This part carries the works of a window robot held by vacuum. Datum: glass Z 0, body centre, X lengthwise; mm.

- Hubs at X ±75: bearings 24 × 5 from Z 12.5, 26 × 5 from Z 27.5.
- Worms at Y 24.5, Z 35: bearings 9 × 4, starting 17 inward and 14 outward of each hub; thrust 58 N, at peak 95 N.
- Gears: on each hub a worm wheel 43 across, Z 31 to 39, hollow below Z 33.8 from the hub out to radius 16.5; on each worm a spur gear 31.2 across, 24.2 to 29.2 outward.
- Motors 27.7 × 47, faces 19.5 outward, at Y 44.6, Z 35; air-cooled.
- Lid at Z 35; its foam, free face Z 33, seals an airway joining both pads.
- Shell edge at Z 33: lobes of radius 70 round X ±73, waist 127, rebate radius 68.65. Its screw bosses, at (±118, ±29.5) and (0, ±48), end at Z 42.
- Lip seals, inner radius 39.5, at Z 16.
- Battery 56 × 28 × 18 at (−72, −44).
- Infrared receiver at (14, −48), facing the glass.
- Pads turn below Z 12, beyond radius 47 below Z 15.5.
- 4 mm rope at either end, 500 N, through the shell's holes at (±134.5, 0), underside Z 42.
- 100,000 yearly.

Nearly everything locates here, so I want one piece. At this volume that is an ABS moulding with a 2 mm floor at Z 16.

Each hub gets one tower with both bearing seats, the lower open to the glass and the upper open to the lid. Six ribs brace it. The worm bearings lie in saddles split at Z 35, so worm and motor drop in from above. Shoulders there take the thrust, up to 95 N, and two walls 1.8 mm thick under the worm tie the saddles together.

The airway is a walled chamber, 94 × 38 mm inside. Its wall ends at Z 33.6 and so squeezes the foam by 0.6 mm. The gear pockets have walls of their own, which keep grease out of the air.

Seven slots under each motor let the cooling air out. A tongue 1.6 mm high enters the shell's rebate. The rope runs down a ribbed 4.5 mm bore and out through the end below Z 23, clear of the pad. Its 500 N must be tested.

The part in build123d (millimetres):

```python
"""Base."""

import math
from build123d import *

PAD_X, PAD_D = 75, 145
CENTRE_Z = PAD_X + PAD_D / 2
DRAFT = 0.6
LOBE_X, BODY_R, WAIST = 73, 70, 6.5
WAIST_R = (LOBE_X**2 + (BODY_R - WAIST) ** 2 - BODY_R**2) / (2 * WAIST)
WALL, RIB = 2, 1.2
BASE_Z, SEAM_Z = 16, 33
FLOOR_Z = BASE_Z + WALL
BASE_FOOT_R, BASE_RIM_R, BASE_EDGE_R = 69.2, 69.7, 2.5
TONGUE_R = 68.5
TONGUE_T = 1.05
TONGUE_H = 1.6
NOTCH_Z = 44
ROPE_X = 134.5
ROPE_D = 4.5
ROPE_WAY_Z = 23  # the rope comes out of the base's end, clear of the pad
VENT_W = 2.2
BOSS_D, PILOT_D, PILOT_BITE, CLEAR_D, WELL_D = 6, 2.3, 4, 3.2, 6.4
CASE_SEAT_Z = 40
CASE_SCREWS = [(x, sy * y) for x, y in ((118, 29.5), (0, 48), (-118, 29.5)) for sy in (1, -1)]
COVER_SCREWS = [(sx * x, y) for sx in (1, -1) for x, y in ((51.5, 24), (51.5, -24), (113, 40), (113, 9))]
PEG_X, PEG_D = 35.6, 2.5  # in line with each worm
AXIS_Z = 35  # worm and motor lie in the joint between base and inner cover
SPUR_MODULE = 0.6
PINION_TEETH = 17
SPUR_TEETH = 50
WORM_MODULE = 1
WHEEL_TEETH = 40
WORM_PITCH_D = 9
WORM_D = WORM_PITCH_D + 2 * WORM_MODULE
WHEEL_PITCH_R = WORM_MODULE * WHEEL_TEETH / 2
WHEEL_OUTSIDE_R = WHEEL_PITCH_R + 1.5 * WORM_MODULE
WORM_Y = WHEEL_PITCH_R + WORM_PITCH_D / 2
MOTOR_Y = WORM_Y + SPUR_MODULE * (PINION_TEETH + SPUR_TEETH) / 2
SMALL_BEARING, LOW_BEARING, TOP_BEARING = (4, 9, 4), (15, 24, 5), (17, 26, 5)  # 684, 6802 and 6803: bore, outside, width
INNER_BEARING_X, OUTER_BEARING_X, SHOULDER_T, WORM_END_PLAY = -17, 14, 1.3, 0.3
SPUR_X = 24.2
PINION_X = 23.4
MOTOR_D = 27.7
MOTOR_L = 47
MOTOR_X = 19.5
CRADLE_R = MOTOR_D / 2 + 0.1
BRACKET_T = 1.2
POCKET_WALL, POCKET_R, POCKET_BACK_X, POCKET_END_X = 1.8, WHEEL_OUTSIDE_R + 0.8, -14.3, 31.3
POCKET_NEAR_Y, POCKET_SIDE_Y = 8, MOTOR_Y + CRADLE_R + 0.2
CROSS_X = OUTER_BEARING_X + SMALL_BEARING[2] + SHOULDER_T
SADDLE_T = 4
TIE_PITCH, TIE_BLEND, TIE_TOP = 8, 2, AXIS_Z - WORM_D / 2
BAY_Y, BAY_SLOTS, BAY_SLOT_PITCH, BAY_SLOT_AT, BAY_SLOT_L = MOTOR_Y - 5, 7, 4.4, (1.5, 54.5), 14
LOW_BEARING_Z, TOP_BEARING_Z, SEAT_PLAY, END_PLAY = 12.5, 27.5, 0.025, 0.25
LIP_R, LIP_Z, TOWER_TOP, TOWER_RIBS = 10.7, LOW_BEARING_Z + LOW_BEARING[2], TOP_BEARING_Z + TOP_BEARING[2], 6
SEAL_R = 39.5
DUCT_L = 94
DUCT_W = 38
DUCT_CORNER = 6
DUCT_TOP = 33.6
COVER_TOP = AXIS_Z + WALL
BACK_EYE = (14, -48)
EYE_D = 6
BATTERY_AT = (-72, -44)
BATTERY = (56, 28, 18)
PAD_T = 3
PAD_SQUEEZE = 1
CLAMP_Z = FLOOR_Z + BATTERY[2] + PAD_T - PAD_SQUEEZE
CLAMP_SPAN = 66
CLAMP_SCREWS = [(BATTERY_AT[0] + s * CLAMP_SPAN / 2, BATTERY_AT[1]) for s in (1, -1)]


def lean(height, draft=DRAFT):
    return abs(height) * math.tan(math.radians(draft))


def post(d, root, tip, draft=DRAFT):
    """A round post or core pin along Z, d across at its tip and wider at its root."""
    return Solid.make_cone(d / 2 + lean(tip - root, draft), d / 2, abs(tip - root), Plane((0, 0, root), z_dir=(0, 0, tip - root)))


def pin(d, z0, z1):
    return Solid.make_cylinder(d / 2, z1 - z0, Plane.XY.offset(z0))


def pilot(mouth, floor, d=PILOT_D):
    """The cored hole for a thread-forming screw, d across where the thread bites."""
    return post(d + 2 * lean(PILOT_BITE) - 2 * lean(floor - mouth), mouth, floor)


def turned(*points):
    """The solid that a profile of (r, z) sweeps round Z."""
    with BuildPart() as part:
        with BuildSketch(Plane.XZ):
            Polygon(*points, align=None)
        revolve(axis=Axis.Z)
    return part.part


def drafted(sketch, root, tip, draft=DRAFT):
    """The sketch at the height root, drawn out to tip and narrowing on the way."""
    with BuildPart() as part:
        extrude(sketch.moved(Pos(0, 0, root)), abs(tip - root), dir=(0, 0, tip - root), taper=draft)
    return part.part


def rib(a, b, root, tip, t=RIB, draft=DRAFT):
    """A straight drafted rib from a to b, t thick at its tip."""
    a, b = Vector(a), Vector(b)
    with BuildSketch() as plan:
        with Locations((a + b) / 2):
            Rectangle((b - a).length, t + 2 * lean(tip - root, draft), rotation=math.degrees(math.atan2(b.Y - a.Y, b.X - a.X)))
    return drafted(plan.sketch, root, tip, draft)


def both_ends(shape):
    """A feature of the drive at +X, drawn about its pad's axis, at both ends of the body."""
    upper = shape.moved(Pos(PAD_X, 0, 0))
    return [upper, upper.mirror(Plane.YZ)]


def body_arcs(r):
    """Centre, radius and angles of the four arcs of the outline whose lobes have the radius r."""
    y = BODY_R - WAIST + WAIST_R
    a, hollow = math.atan2(y, LOBE_X), BODY_R + WAIST_R - r
    return [(LOBE_X, 0, r, a - math.pi, math.pi - a), (0, y, hollow, -a, a - math.pi), (-LOBE_X, 0, r, a, 2 * math.pi - a), (0, -y, hollow, math.pi - a, a)]


def waisted(r, z):
    return Wire([Edge.make_three_point_arc(*[(x + radius * math.cos(t), y + radius * math.sin(t), z) for t in (t0, (t0 + t1) / 2, t1)]) for x, y, radius, t0, t1 in body_arcs(r)])


def waisted_block(r0, z0, r1, z1):
    return Solid.make_loft([waisted(r0, z0), waisted(r1, z1)], True)


def duct_outline(grow=0.0):
    with BuildSketch() as plan:
        RectangleRounded(DUCT_L + 2 * grow, DUCT_W + 2 * grow, DUCT_CORNER + grow)
    return plan.sketch


def pocket_outline():
    """The outside of a gear pocket."""
    t = POCKET_WALL + lean(AXIS_Z - BASE_Z)
    with BuildSketch() as plan:
        Circle(POCKET_R + t)
        Polygon((POCKET_BACK_X - t, POCKET_NEAR_Y - t), (POCKET_END_X + t, POCKET_NEAR_Y - t), (POCKET_END_X + t, MOTOR_Y + 7 + t), (PINION_X, POCKET_SIDE_Y + t),
                (POCKET_BACK_X - t, POCKET_SIDE_Y + t), align=None)
    return plan.sketch


def along_x(d, y, x0, x1):
    return Solid.make_cylinder(d / 2, x1 - x0, Plane((x0, y, AXIS_Z), z_dir=(1, 0, 0)))


def bearing_seats(play=0.0):
    """Seats of the worm's two bearings, whose shoulders touch the outer rings only."""
    _, d, width = SMALL_BEARING
    inner, outer = INNER_BEARING_X - WORM_END_PLAY / 2 - play, OUTER_BEARING_X + width + WORM_END_PLAY / 2 + play
    return [along_x(d, WORM_Y, inner, INNER_BEARING_X + width), along_x(d - 1.6, WORM_Y, inner - SHOULDER_T - 0.7, inner),
            along_x(d, WORM_Y, OUTER_BEARING_X, outer), along_x(d - 1.6, WORM_Y, outer, CROSS_X + 0.7)]


def motor_bay(x0, x1, root, tip):
    """The opening beside a drive motor, from x0 to x1."""
    return rib(((x0 + x1) / 2, BAY_Y), ((x0 + x1) / 2, BODY_R), root, tip, x1 - x0)


def tower_bore():
    """The seats of both hub bearings, with a shoulder behind each."""
    low, top, shoulder = LOW_BEARING[1] / 2 + SEAT_PLAY, TOP_BEARING[1] / 2 + SEAT_PLAY, TOP_BEARING_Z - END_PLAY
    return turned((0, LOW_BEARING_Z), (low + 0.4, LOW_BEARING_Z), (low, LOW_BEARING_Z + 0.6), (low, LIP_Z), (LIP_R, LIP_Z), (LIP_R, LIP_Z + WALL), (top - 1.1, LIP_Z + WALL),
                  (top - 1, shoulder), (top, shoulder), (top, TOWER_TOP - 0.6), (top + 0.4, TOWER_TOP), (0, TOWER_TOP))


def gear_pocket():
    """Walls, saddles and bearing tower of one drive in the base"""
    front, side = CROSS_X - POCKET_WALL, BAY_Y - POCKET_WALL
    with BuildSketch() as worm_room:
        Circle(POCKET_R)
        Polygon((POCKET_BACK_X, POCKET_NEAR_Y), (front, POCKET_NEAR_Y), (front, side), (POCKET_BACK_X, side), align=None)
    with BuildSketch() as spur_room:
        Polygon((CROSS_X, 2 * POCKET_NEAR_Y), (SPUR_X - 1, POCKET_NEAR_Y), (POCKET_END_X, POCKET_NEAR_Y), (POCKET_END_X, MOTOR_Y + 8), (PINION_X - 0.6, POCKET_SIDE_Y),
                (CROSS_X, POCKET_SIDE_Y), align=None)
    with BuildPart() as part:
        add(drafted(pocket_outline(), FLOOR_Z - 1, AXIS_Z))
        add([drafted(room.sketch, AXIS_Z, FLOOR_Z) for room in (worm_room, spur_room)], mode=Mode.SUBTRACT)
        add(motor_bay(POCKET_BACK_X + 0.2, front - 0.2, AXIS_Z, FLOOR_Z - 1), mode=Mode.SUBTRACT)
        for x in (POCKET_BACK_X - SADDLE_T / 2 - 0.05, CROSS_X - SADDLE_T / 2 - 0.05):
            add(rib((x, WORM_Y - 6.5), (x, WORM_Y + 6.5), FLOOR_Z - 1, AXIS_Z, SADDLE_T - 0.1))
        # Two walls under the worm tie the saddles to each other and to the tower's ribs, against the worm's thrust
        for y in (WORM_Y - TIE_PITCH / 2, WORM_Y + TIE_PITCH / 2):
            add(rib((POCKET_BACK_X - SADDLE_T / 2, y), (CROSS_X - SADDLE_T / 2, y), FLOOR_Z - 1, TIE_TOP, POCKET_WALL))
        fillet(part.edges().filter_by_position(Axis.Z, TIE_TOP - 0.01, TIE_TOP + 0.01).sort_by(SortBy.LENGTH)[:4], TIE_BLEND)
        add(bearing_seats(), mode=Mode.SUBTRACT)
        add(along_x(2 * CRADLE_R, MOTOR_Y, MOTOR_X - MOTOR_L, MOTOR_X + 1), mode=Mode.SUBTRACT)
        # A rib in front of the motor bracket holds it against the cross wall
        x = MOTOR_X + BRACKET_T + 0.2 + RIB / 2
        add(rib((x, MOTOR_Y - 10), (x, MOTOR_Y + 10), FLOOR_Z - 1, FLOOR_Z + 4.5))
        # Bearing tower, ribbed to the pocket's wall
        add([post(TOP_BEARING[1] + 3.2, FLOOR_Z - 1, TOWER_TOP), post(LOW_BEARING[1] + 2 * WALL, FLOOR_Z - 1, LOW_BEARING_Z)])
        with PolarLocations(0, TOWER_RIBS):
            add(rib((LIP_R, 0), (POCKET_R + 0.5, 0), FLOOR_Z - 1, TOP_BEARING_Z))
        # Peg that sets the inner cover
        add(rib((POCKET_END_X + 1, WORM_Y), (PEG_X, WORM_Y), FLOOR_Z - 1, AXIS_Z))
        add([shape.moved(Pos(PEG_X, WORM_Y)) for shape in (post(3.2, FLOOR_Z - 1, AXIS_Z), post(PEG_D - 0.3, AXIS_Z, COVER_TOP, 4))])
    return part.part


inner_r, well_top = TONGUE_R - TONGUE_T, CASE_SEAT_Z + WALL
with BuildPart() as part:
    add(waisted_block(BASE_FOOT_R, BASE_Z, BASE_RIM_R, SEAM_Z))
    fillet(part.edges().group_by(Axis.Z)[0], BASE_EDGE_R)
    add(waisted_block(TONGUE_R, SEAM_Z, TONGUE_R - 0.05, SEAM_Z + TONGUE_H))
    add(waisted_block(inner_r - 0.35, FLOOR_Z, inner_r, SEAM_Z + TONGUE_H + 1), mode=Mode.SUBTRACT)
    # Vacuum chamber between the two pads
    add(drafted(duct_outline(POCKET_WALL + 0.15), FLOOR_Z - 1, DUCT_TOP))
    add(drafted(duct_outline(), DUCT_TOP, FLOOR_Z), mode=Mode.SUBTRACT)
    add(both_ends(gear_pocket()))
    # Bosses, screw wells and the ribbed rope anchors
    with Locations(*COVER_SCREWS):
        add(post(BOSS_D, FLOOR_Z - 1, AXIS_Z))
    with Locations(*CLAMP_SCREWS):
        add(post(BOSS_D, FLOOR_Z - 1, CLAMP_Z))
    with Locations(*CASE_SCREWS):
        add(post(WELL_D + 3, FLOOR_Z - 1, well_top))
    for s in (1, -1):
        add(post(ROPE_D + 3, FLOOR_Z - 1, NOTCH_Z - WALL - 0.2).moved(Pos(s * ROPE_X, 0)))
        add(rib((s * ROPE_X, 0), (s * (LOBE_X + inner_r + 0.7), 0), FLOOR_Z - 1, ROPE_WAY_Z + WALL, ROPE_D + 3.4))
        add(rib((s * (ROPE_X - 12), 0), (s * (LOBE_X + inner_r + 0.7), 0), FLOOR_Z - 1, SEAM_Z - 1))
        add(rib((s * ROPE_X, -28.5), (s * ROPE_X, 28.5), FLOOR_Z - 1, SEAM_Z - 5))
        add(rib((0, s * (DUCT_W / 2 + 1)), (0, s * (inner_r - WAIST + 0.7)), FLOOR_Z - 1, FLOOR_Z + 5))
        add([rib((s * (PAD_X + POCKET_END_X + 1), y), (s * x, y), FLOOR_Z - 1, AXIS_Z - 2) for x, y in COVER_SCREWS[2:4]])
    # Ribs that hold the battery on its four sides, and two beside the rear receiver
    for (x, y), (length, width) in ((BATTERY_AT, BATTERY[:2]), (BACK_EYE, (7, 5))):
        for s in (1, -1):
            side, end = y + s * (width / 2 + 0.3 + RIB / 2), x + s * (length / 2 + 0.3 + RIB / 2)
            add(rib((x - length / 5, side), (x + length / 5, side), FLOOR_Z - 1, FLOOR_Z + 4))
            if length > 10:
                add(rib((end, y - 8), (end, y + 8), FLOOR_Z - 1, FLOOR_Z + 4))
                add(rib((end, y), (x + s * CLAMP_SPAN / 2, y), FLOOR_Z - 1, FLOOR_Z + 4, BOSS_D - 1.4))  # joins it to the clamp's boss
    # Spigots for the lip seals, bearing seats, and openings for the air
    with GridLocations(2 * PAD_X, 0, 2, 1):
        add(turned((SEAL_R - RIB, BASE_Z + 0.5), (SEAL_R - RIB, BASE_Z - 2), (SEAL_R - 0.3, BASE_Z - 2), (SEAL_R, BASE_Z - 1.6), (SEAL_R, BASE_Z + 0.5)))
        add(tower_bore(), mode=Mode.SUBTRACT)
    with BuildSketch(Plane.XY.offset(BASE_Z)):
        with GridLocations(2 * PAD_X, 0, 2, 1):
            Circle(SEAL_R - RIB - 0.3)
        add(duct_outline(-0.8), mode=Mode.INTERSECT)
        with Locations(BACK_EYE):
            Circle(EYE_D / 2 - 0.8)
        with Locations(*[(s * (PAD_X + BAY_SLOT_AT[0]), BAY_SLOT_AT[1]) for s in (1, -1)]), GridLocations(BAY_SLOT_PITCH, 0, BAY_SLOTS, 1):
            SlotOverall(BAY_SLOT_L, VENT_W, rotation=90)
    extrude(amount=WALL, mode=Mode.SUBTRACT)
    for places, top in ((COVER_SCREWS, AXIS_Z), (CLAMP_SCREWS, CLAMP_Z)):
        with Locations(*places):
            add(pilot(top, FLOOR_Z + 1), mode=Mode.SUBTRACT)
    with Locations(*CASE_SCREWS):
        add([post(WELL_D, BASE_Z, CASE_SEAT_Z), pin(CLEAR_D + 0.2, CASE_SEAT_Z, well_top)], mode=Mode.SUBTRACT)
    with GridLocations(2 * ROPE_X, 0, 2, 1):
        add(post(ROPE_D, BASE_Z, NOTCH_Z), mode=Mode.SUBTRACT)
    add([rib((s * ROPE_X, 0), (s * CENTRE_Z, 0), BASE_Z, ROPE_WAY_Z, ROPE_D + 0.5) for s in (1, -1)], mode=Mode.SUBTRACT)

result = part.part
```
